We need the straight middle piece of a model flying wing, 300 mm wide, 20 a year. Measure from its leading edge, on the chord line.

A wing panel is glued to each end. The panels' end faces have a 455 mm chord and a reflexed section, 10% thick with 1% camber and a 2 mm trailing edge. Two 6 mm pins reach 40 mm into each end, on the chord line, 50 and 350 mm back. They set the panels' angle while the glue cures.

A 12 mm square carbon tube crosses from panel to panel, 300 mm back, with its axis 2 mm below the chord line. It takes the bending moment, up to 25 N m, and goes in after the panels are on. A body is glued round the piece above and below. Up to 1.4 kg of equipment rests on the upper face, in turns of 5 g. Hard belly landings are normal, and every gram counts.

The tube carries the bending, so this piece only has to hold the shape and spread 1.4 kg x 5 g, about 70 N, over its upper face. Expanded polypropylene foam of 25 kg/m³ does that at about 100 g and springs back after a landing.

I keep the panels' end section over the full 300 mm. The tube can't be threaded in once the panels are on, so its slot opens downward, 12.5 mm wide for glue. That leaves the upper face whole, with nearly 10 mm of foam over the tube. The body later closes the slot from below.

The piece is routed from both sides inside a frame of its own block, which holds it while the thin trailing edge is cut. The pin holes are then drilled from the ends, 6.3 mm wide and 41 mm deep, so that a 40 mm pin end can't bottom. A 0.5 mm lead-in helps the pins start.

CAD program (CadQuery, mm):

```python
"""Centre section.

x points forward and y to the left from the middle of the leading edge; z = 0 is the body's belly, 30 mm below the chord line.
"""

import cadquery as cq

POD_W = 300  # also the span of the straight centre section
ROOT_CHORD = 455
CHORD_Z = 30  # root chord line above the belly
EDGE_T = 2  # trailing edge
UPPER_POLES = [(0, 0), (0, 3.5), (12, 8), (38, 8.5), (70, 1), (100, 0)]
LOWER_POLES = [(0, 0), (0, -3), (10, -5), (38, -4.5), (70, -3), (100, 0)]
ROOT_Y = POD_W / 2
UP, DOWN = 1, -1
GLUE_PLAY = 0.3  # of holes over the pins and dowels glued into them
SPAR_Z = 28  # axis of all spars
SLOT_PLAY = 0.5
CROSS_SPAR, CROSS_SPAR_L = 12, 1130  # square tube
CROSS_SPAR_X = -300
PIN_D = 6
PIN_L = 80
PIN_XS = (-50, -350)  # two to a root, which set the panel's incidence within 0.2 degrees
PIN_HOLE_DEPTH = PIN_L / 2 + 1
PIN_LEAD_IN = 0.5


def section_poles(side):
    """Poles (x, z) of the upper or lower surface at the root."""
    poles = []
    for along, high in UPPER_POLES if side == UP else LOWER_POLES:
        z = CHORD_Z + ROOT_CHORD * high / 100 + side * EDGE_T / 2 * along / 100
        poles.append((-ROOT_CHORD * along / 100, z))
    return poles


def wing_section():
    upper, lower = section_poles(UP), section_poles(DOWN)
    return (
        cq.Sketch()
        .bezier(upper)
        .segment(upper[-1], lower[-1])
        .bezier(lower)
        .assemble()
        .clean()
    )


def pin_hole(x):
    """Hole for a root pin, with its lead-in, from the left face inward."""
    r = (PIN_D + GLUE_PLAY) / 2
    corners = [(0, 0), (r + PIN_LEAD_IN, 0), (r, PIN_LEAD_IN), (r, PIN_HOLE_DEPTH), (0, PIN_HOLE_DEPTH)]
    return (
        cq.Workplane("XY", origin=(x, 0, CHORD_Z))
        .polyline([(u, ROOT_Y - v) for u, v in corners])
        .close()
        .revolve(360, (0, 0), (0, 1))
    )


centre = cq.Workplane("XZ", origin=(0, ROOT_Y, 0)).placeSketch(wing_section()).extrude(POD_W)

# slot for the cross spar
slot = (
    cq.Workplane("XY")
    .box(CROSS_SPAR + SLOT_PLAY, CROSS_SPAR_L, SPAR_Z + CROSS_SPAR / 2, centered=(True, True, False))
    .translate((CROSS_SPAR_X, 0, 0))
)
centre = centre.cut(slot)

for x in PIN_XS:
    hole = pin_hole(x)
    centre = centre.cut(hole).cut(hole.mirror("XZ"))

result = centre
```
